This pinion takes a servo motor's torque into three planet gears. Zero is the end face of the 14 mm motor shaft; distances run forward.

- Shaft: 8 mm bore, 14 mm deep, with a 0.5 mm chamfer. The pinion must be centred and driven here.
- Planets: 29 teeth, module 0.8, 20° spur, centres 19.2 mm off the axis, faces from 5.9 to 16.9 mm.
- Carrier plate: 19 mm bore, from 2.3 to 5.3 mm. The pinion passes through it.
- Output shaft: its face is at 17.5 mm; don't touch it.

Torque is 1.3 N·m continuous and 3.8 N·m peak, both ways, at up to 4500 rpm in grease. Leave 0.1 mm of play at the pitch circle; the planet's teeth give half of it. The motor is fitted blind, so the pinion must find its way between the planets. Make 3,000 a year.

A 19.2 mm centre distance and 29-tooth planets leave 19 teeth for the pinion. At peak each mesh carries 3.8/(3 × 0.0076) = 167 N, and contact stress is about 650 MPa. Case-hardened 16MnCr5 suits that and keeps a tough core. The blank is turned, knurled and hobbed.

Teeth run from 5 to 16.9 mm, each 0.05 mm thin. Behind them the neck is 12 mm across, below the 13.2 mm root circle, so the hob runs out freely.

The planets' tips leave a 13.6 mm opening. The nose is coned down to 12 mm to enter it, which still leaves 9.6 mm of full-height tooth in mesh.

The stem is 12 mm long. Its ground end, 8.02 mm across, centres the pinion. A hard straight knurl, 8.08 mm over 4.5 mm, cuts into the shaft and carries the torque. Torsion in the 8 mm stem is 38 MPa at peak.

The model, in CadQuery:

```python
"""Sun gear, drawn about Z with +Z forward. The motor shaft's end face lies at z = -23.5."""

import math
import cadquery as cq

LEAD_IN = 0.5  # chamfer on the stem's end, and radius where the stem meets the neck
CARRIER_BACK = -6
MODULE = 0.8
SUN_TEETH = 19
PRESSURE_ANGLE, BACKLASH = 20, 0.05  # off each tooth: 18 arcmin at the output
PLANET_W, PLANET_PLAY = 11, 0.1
SHIM_T = 0.5
PIN_L = PLANET_W + 2 * (PLANET_PLAY + SHIM_T)  # the planet pins' length between the output shaft's face and the carrier plate
PLANET_MIDDLE = CARRIER_BACK - PIN_L / 2
PLANET_BACK = PLANET_MIDDLE - PLANET_W / 2
SUN_FRONT, SUN_BACK, SUN_NECK_D, SUN_NOSE_D, SUN_LEAD_IN = PLANET_BACK + PLANET_W, -18.5, 12, 12, 30  # the last in degrees
STEM_D, STEM_L, STEM_PRESS, KNURL_L, KNURL_PRESS = 8, 12, 0.02, 4.5, 0.08  # the ground end centres the sun, the hard knurl cuts into the shaft
ROTOR_FRONT = -23.5


def polar(radius, angle):
    return radius * math.cos(math.radians(angle)), radius * math.sin(math.radians(angle))


def slope(degrees):
    return math.tan(math.radians(degrees))


def flank(teeth, inner, outer, thickness, steps=4):
    """Points (radius, angle from the tooth's middle) up one involute flank."""
    pitch = MODULE * teeth / 2
    base = pitch * math.cos(math.radians(PRESSURE_ANGLE))
    involute = lambda r: math.sqrt(max((r / base) ** 2 - 1, 0)) - math.acos(min(base / r, 1))
    radii = [inner + (outer - inner) * k / steps for k in range(steps + 1)]
    return [(r, math.degrees(thickness / 2 / pitch + involute(pitch) - involute(r))) for r in radii]


def gear_flank(teeth):
    pitch, half_pitch = MODULE * teeth / 2, math.pi * MODULE / 2
    return flank(teeth, pitch - 1.25 * MODULE, pitch + MODULE, half_pitch - BACKLASH)


def gear_outline(teeth, z):
    """A spur gear's closed outline, with a tooth on +X."""
    side, step = gear_flank(teeth), 360 / teeth
    (root, root_angle), (tip, tip_angle) = side[0], side[-1]
    gear = cq.Workplane("XY", origin=(0, 0, z)).moveTo(*polar(root, -root_angle))
    for a in (k * step for k in range(teeth)):
        gear = (
            gear.spline([polar(r, a - t) for r, t in side[1:]], includeCurrent=True)
            .threePointArc(polar(tip, a), polar(tip, a + tip_angle))
            .spline([polar(r, a + t) for r, t in side[-2::-1]], includeCurrent=True)
            .threePointArc(polar(root, a + step / 2), polar(root, a + step - root_angle))
        )
    return gear.close()


outside, stem, knurl = MODULE * (SUN_TEETH + 2) + 1, STEM_D + STEM_PRESS, STEM_D + KNURL_PRESS

# the cone that leads the sun between the planets' tips
nose = (
    cq.Workplane("XZ")
    .polyline([
        (outside / 2, SUN_FRONT),
        (SUN_NOSE_D / 2, SUN_FRONT),
        (outside / 2, SUN_FRONT - (outside - SUN_NOSE_D) / 2 * slope(SUN_LEAD_IN)),
    ])
    .close()
    .revolve(360, (0, 0), (0, 1))
)

# the straight knurl's ribs aren't drawn
shaft = (
    cq.Workplane("XZ")
    .moveTo(0, ROTOR_FRONT - STEM_L)
    .lineTo(stem / 2 - LEAD_IN, ROTOR_FRONT - STEM_L)
    .lineTo(stem / 2, ROTOR_FRONT - STEM_L + LEAD_IN)
    .lineTo(stem / 2, ROTOR_FRONT - KNURL_L)
    .lineTo(knurl / 2, ROTOR_FRONT - KNURL_L)
    .lineTo(knurl / 2, ROTOR_FRONT - LEAD_IN)
    .tangentArcPoint((LEAD_IN, LEAD_IN))
    .lineTo(SUN_NECK_D / 2, ROTOR_FRONT)
    .lineTo(SUN_NECK_D / 2, SUN_BACK)
    .lineTo(0, SUN_BACK)
    .close()
    .revolve(360, (0, 0), (0, 1))
)

result = gear_outline(SUN_TEETH, SUN_BACK).extrude(SUN_FRONT - SUN_BACK).cut(nose).union(shaft)
```
